Pet hair winds itself into any open bearing near the floor. This cap closes the outer side of a track idler on a home robot, turns with it, and must come off with a simple hand tool for cleaning. Heights count outward from the idler's middle. The idler is an acetal cup with a bore of 29.7 mm at its mouth, whose face is at 13.5 mm. Its web lies between -1 and 1 mm and has two opposite slots, from 10.45 to 13.05 mm radius and 8.6 mm wide. Its hub, 13.9 mm across, ends at 8 mm. Inside the hub a fixed axle reaches 10.4 mm, with a clip 7 mm across; the cap must not touch either. Nothing may stand out beyond the idler's face. Each robot takes four, so 8,000 are made a year.

I mould the cap in acetal, which springs well and stands repeated snapping. The disc is 29.2 mm across, with about 0.24 mm of gap all round, and its rim lies 0.8 mm below the idler's face. A ring under it stands on the hub's end and sets the height, with 1.5 mm left over the axle.

Two fingers, 8 mm wide and 1.5 mm thick, go through the slots and hook behind the web. They are 12 mm long, so the 0.5 mm they must bend strains them by only 1.5 x 1.5 x 0.5 / 12.25² = 0.75%. Each then pushes sideways with about 5 N. A 30 degree lead lets the cap go on with roughly 10 N. The hook's back is sloped at 45 degrees, so that the cap can be prised off with about 16 N instead of breaking; both forces are to be tested.

A 2 mm hole takes the prising tool. Slides in the mould form the hooks.

CAD program (FreeCAD, mm):

```python
"""Hub cap. Its origin is the idler's. It stands on the idler's hub, and two fingers hook behind the web: 10 N push it on, 16 N prise it off."""

import math
import FreeCAD as App
import Part
from FreeCAD import Vector


def tan(degrees):
    return math.tan(math.radians(degrees))


WALL = 2
BELT_W = 27
IDLER_BEARING, IDLER_SPAN = (5, 10, 4), 16  # MR105ZZ
CAP_R, CAP_SUNK, CAP_T = 14.6, 0.8, 1.4
FINGER_X, FINGER_W, FINGER_T, FINGER_HOOK, FINGER_LEAD = 13, 8, 1.5, 0.55, 30  # the hub cap's two snap fingers
SEAT_PRESS = 0.08


def outline(points, y=0):
    """A closed outline."""
    corners = [Vector(x, y, z) for x, z in points]
    return Part.Face(Part.makePolygon([*corners, corners[0]]))


def half_section(points):
    """Radii and heights, to be revolved about z."""
    return outline(points)


IDLER_SEAT_R = (IDLER_BEARING[1] - SEAT_PRESS) / 2
IDLER_HUB_R = IDLER_SEAT_R + WALL
CAP_TOP = BELT_W / 2 - CAP_SUNK
CAP_UNDER = CAP_TOP - CAP_T

end, hook = IDLER_SPAN / 2, 0.05 - WALL / 2
barb = hook - FINGER_HOOK
tip = barb - 0.4 - (FINGER_HOOK + 0.3) / tan(FINGER_LEAD)

cap = half_section([
    (0, CAP_TOP + 0.6), (CAP_R - 4, CAP_TOP + 0.3), (CAP_R - 2.5, CAP_TOP), (CAP_R, CAP_TOP), (CAP_R, CAP_UNDER), (IDLER_HUB_R, CAP_UNDER),
    (IDLER_HUB_R - 0.1, end), (IDLER_HUB_R - 1.1, end), (IDLER_HUB_R - 1.2, CAP_UNDER + 0.4), (0, CAP_UNDER + 0.6),
]).revolve(Vector(0, 0, 0), Vector(0, 0, 1), 360)

finger = outline([
    (FINGER_X - FINGER_T - 0.1, CAP_UNDER), (FINGER_X, CAP_UNDER), (FINGER_X, hook), (FINGER_X + FINGER_HOOK, barb), (FINGER_X + FINGER_HOOK, barb - 0.4),
    (FINGER_X - 0.3, tip), (FINGER_X - FINGER_T + 0.1, tip),
], -FINGER_W / 2).extrude(Vector(0, FINGER_W, 0))
cap = cap.multiFuse([finger, finger.mirror(Vector(0, 0, 0), Vector(1, 0, 0))]).removeSplitter()

cap = cap.cut(Part.makeCylinder(1, CAP_T + 2, Vector(0, 4.5 - CAP_R, CAP_UNDER - 1)))  # to prise it off

result = cap
Part.show(result)
```
